This toothed lever turns the small stroke of a pressure gauge's link into pointer rotation. All distances are from its own axis.

- Pinion: axis 23.4 mm away, 12 teeth, module 0.3, 20°, profile shift +0.35. It turns 267° over the scale and 275° between stops.
- Link: on the side away from the pinion. It moves 2.18 mm over the scale, square to the lever at mid-travel. Its rivet has a 1.4 mm tenon and grips 1 mm.
- Arbor: a knurled seat of 2.05 mm, above a 3.6 mm collar.
- Stops: two 3.5 mm pillars, 16.59 mm out and 33.8° to each side of the line to the pinion.
- The bench must be able to change the span by 13% either way after assembly.
- The pinion's spring gives up to 0.06 N mm, so the link pulls 0.06 x 12 / (half its stroke / sin 11.1°) = 0.13 N.
- Glycol, -10 to +50 °C; 20,000 a year.

The centre distance fixes the gear: 2 x 23.4 / 0.3 - 12 = 144 teeth, a ratio of 12:1. The scale then takes 22.2° of sector, and 2.18 mm of link stroke needs a crank of 2.18 / (2 sin 11.1°) = 5.65 mm.

Only 13 teeth are cut. They span 32.5° against 22.9° between the stops, so almost two teeth remain beyond the mesh at each end. Their shift of -0.35 balances the pinion's and keeps the centre distance. The fan's straight sides meet the pillars.

The crank's eye hangs on a U-shaped loop, 1.8 mm wide. Spreading or squeezing it moves the eye by 1 mm, or at least 15% of span. The 0.13 N pull bends it with only 6 x 0.13 x 5.65 / 1.8² = 1.4 MPa.

It is blanked from 1 mm brass C260, which bends without cracking, then reamed and hobbed on its bore. The loop stays within 13.2 mm of the axis, well inside the tooth roots, so the hob clears it.

The model, in CadQuery:

```python
"""Sector."""

from math import acos, cos, degrees, pi, radians, sin, tan
import cadquery as cq


def polar(radius, angle):
    return (radius * cos(radians(angle)), radius * sin(radians(angle)))


MODULE = 0.3
SECTOR_TEETH = 144
SHIFT = 0.35
BACKLASH = 0.03
SECTOR_BORE = 2
SECTOR_T, SECTOR_CUT_TEETH, SECTOR_HUB_D = 1, 13, 4.6
SECTOR_WINDOW_D, SECTOR_WINDOW_X, SECTOR_FILLET = 4.5, -13.5, 0.5
CRANK, LOOP_L, LOOP_W, EYE_D = 5.65, 9, 1.8, 3.8  # bending the loop sets the crank by 1 each way, and so the span
RIVET_HOLE = 1.5
SECTOR_HALF = SECTOR_CUT_TEETH * 180 / SECTOR_TEETH


def tip_radius(teeth, shift):
    return MODULE * (teeth / 2 + 1 + shift)


def root_radius(teeth, shift):
    return MODULE * (teeth / 2 - 1.25 + shift)


def tooth(teeth, shift):
    """One 20 degree involute tooth on the x axis."""
    pitch_r, root_r, tip_r = MODULE * teeth / 2, root_radius(teeth, shift), tip_radius(teeth, shift)
    base_r = pitch_r * cos(radians(20))
    thickness = MODULE * (pi / 2 + 2 * shift * tan(radians(20))) - BACKLASH

    def involute(radius):
        angle = acos(min(1, base_r / radius))
        return tan(angle) - angle

    def flank_angle(radius):
        return degrees(thickness / 2 / pitch_r + involute(pitch_r) - involute(radius))

    foot_r = max(base_r, root_r)
    foot, middle, tip = [polar(r, flank_angle(r)) for r in (foot_r, (foot_r + tip_r) / 2, tip_r)]
    root = polar(root_r - MODULE / 2, flank_angle(foot_r))
    return (
        cq.Workplane("XY")
        .moveTo(*root)
        .lineTo(*foot)
        .threePointArc(middle, tip)
        .threePointArc((tip_r, 0), (tip[0], -tip[1]))
        .threePointArc((middle[0], -middle[1]), (foot[0], -foot[1]))
        .lineTo(root[0], -root[1])
        .close()
        .extrude(SECTOR_T)
    )


def sector_blank(rim_r):
    """Fan, hub and looped tail."""
    fan = (
        cq.Workplane("XY")
        .lineTo(*polar(rim_r, 180 - SECTOR_HALF))
        .threePointArc((-rim_r, 0), polar(rim_r, 180 + SECTOR_HALF))
        .close()
        .extrude(SECTOR_T)
    )
    middle, half = CRANK / 2, LOOP_W / 2
    loop = (
        cq.Workplane("XY")
        .moveTo(-half, 0)
        .lineTo(-half, -LOOP_L)
        .threePointArc((middle, -LOOP_L - middle - half), (CRANK + half, -LOOP_L))
        .lineTo(CRANK + half, 0)
        .lineTo(CRANK - half, 0)
        .lineTo(CRANK - half, -LOOP_L)
        .threePointArc((middle, -LOOP_L - middle + half), (half, -LOOP_L))
        .lineTo(half, 0)
        .close()
        .extrude(SECTOR_T)
    )
    hub = cq.Workplane("XY").circle(SECTOR_HUB_D / 2).extrude(SECTOR_T)
    eye = cq.Workplane("XY").moveTo(CRANK, 0).circle(EYE_D / 2).extrude(SECTOR_T)
    return (
        fan.union(loop)
        .union(hub)
        .union(eye)
        .edges("|Z")
        .filter(
            lambda e: e.Center().x > -SECTOR_HUB_D
            and e.Center().y > -SECTOR_HUB_D
            and abs(e.Center().y) > 0.01
        )
        .fillet(SECTOR_FILLET)
        .moveTo(CRANK, 0)
        .circle(RIVET_HOLE / 2)
        .cutThruAll()
        .moveTo(0, 0)
        .circle(SECTOR_BORE / 2)
        .cutThruAll()
        .moveTo(SECTOR_WINDOW_X, 0)
        .circle(SECTOR_WINDOW_D / 2)
        .cutThruAll()
    )


pitch = 360 / SECTOR_TEETH
one_tooth = tooth(SECTOR_TEETH, -SHIFT).val()
teeth = (
    cq.Workplane("XY")
    .polarArray(0, 180 - SECTOR_HALF + pitch / 2, pitch, SECTOR_CUT_TEETH, fill=False)
    .eachpoint(lambda loc: one_tooth.moved(loc))
)
sector = sector_blank(root_radius(SECTOR_TEETH, -SHIFT)).union(teeth)

result = sector
```
